In a motor stator built from separately wound teeth, each side of a coil has to be insulated from the steel and from the next tooth's coil, which may be another phase at up to 310 V. Measured from the motor's axis and the tooth's centre line, the flank stands 3 mm off centre from 23.3 to 32.4 mm out, the shoe spreads to 4.7 mm off centre at 21.7 mm, the yoke's flat lies at 32.4 mm, and the next segment's space begins on a plane 15 degrees from the centre line; the stack is 53 mm long. The coil, 28 turns of 0.97 mm wire, is wound on the tooth after the insulation is in place, runs at up to 130 °C and is later impregnated, and 2.4 million coil sides a year need this.

Every tenth of a millimetre here is taken from the copper, so I use film and not a moulding: polyester, 0.25 mm thick once formed. At 310 V it sees about 1.2 kV/mm, which is light duty for this film.

One piece does both jobs. It starts at the shoe's tip, follows flank and yoke, and returns over the coil as a flap that ends 21.9 mm out, measured along the tooth. Between two coils there are then two films. The flap stays 0.1 mm short of the 15 degree plane, so neighbouring segments close without rubbing.

The film is 57 mm long and stands 2 mm past each end of the stack, to lengthen the path from wire to steel. It is formed hot over a ridge of the slot's shape, because a cold fold would spring back into the wire's way. The flap stays open for winding and is folded over afterwards.

The part in CadQuery (millimetres):

```python
"""Slot liner. One film wraps one side of a coil. It is formed to the tooth with its flap open, and the flap is folded over once the coil is wound."""

import math
import cadquery as cq

SLOTS = 12
STACK_L = 53
TOOTH_W, SHOE_W, SHOE_Y, NECK_Y, YOKE_Y = 6, 9.4, 21.7, 23.3, 32.4
LINER_T, LINER_OVER, FLAP_GAP, FLAP_Y = 0.25, 2, 0.1, 21.9  # it stands out past both ends of the stack; its flap ends beside the slot's middle


def slope(degrees):
    return math.tan(math.radians(degrees))


LINER_L = STACK_L + 2 * LINER_OVER


def liner_corners():
    """The film's side away from the coil: from the shoe's tip, along flank and yoke, and back over the coil as a flap between the phases."""
    beside = lambda y: (y * slope(180 / SLOTS) - FLAP_GAP / math.cos(math.pi / SLOTS), y)
    return [(SHOE_W / 2, SHOE_Y), (TOOTH_W / 2, NECK_Y), (TOOTH_W / 2, YOKE_Y), beside(YOKE_Y), beside(FLAP_Y)]


def folds(points):
    """Picks the edges along the film at the inner corners of a run of points."""
    return lambda edge: any((edge.Center() - p).Length < 0.001 for p in points[1:-1])


corners = [cq.Vector(*corner) for corner in liner_corners()]
along = [(b - a).normalized() for a, b in zip(corners, corners[1:])]
inward = [cq.Vector(d.y, -d.x) for d in along]
mitres = [(a + b) * (1 / (1 + a.dot(b))) for a, b in zip(inward[:1] + inward, inward + inward[-1:])]
coil_side = [p + m * LINER_T for p, m in zip(corners, mitres)]

film = (
    cq.Workplane("XY")
    .workplane(offset=-LINER_L / 2)
    .polyline([p.toTuple()[:2] for p in corners + coil_side[::-1]])
    .close()
    .extrude(LINER_L)
)
film = film.edges("|Z").filter(folds(coil_side)).fillet(LINER_T)
film = film.edges("|Z").filter(folds(corners)).fillet(2 * LINER_T)

result = film
```
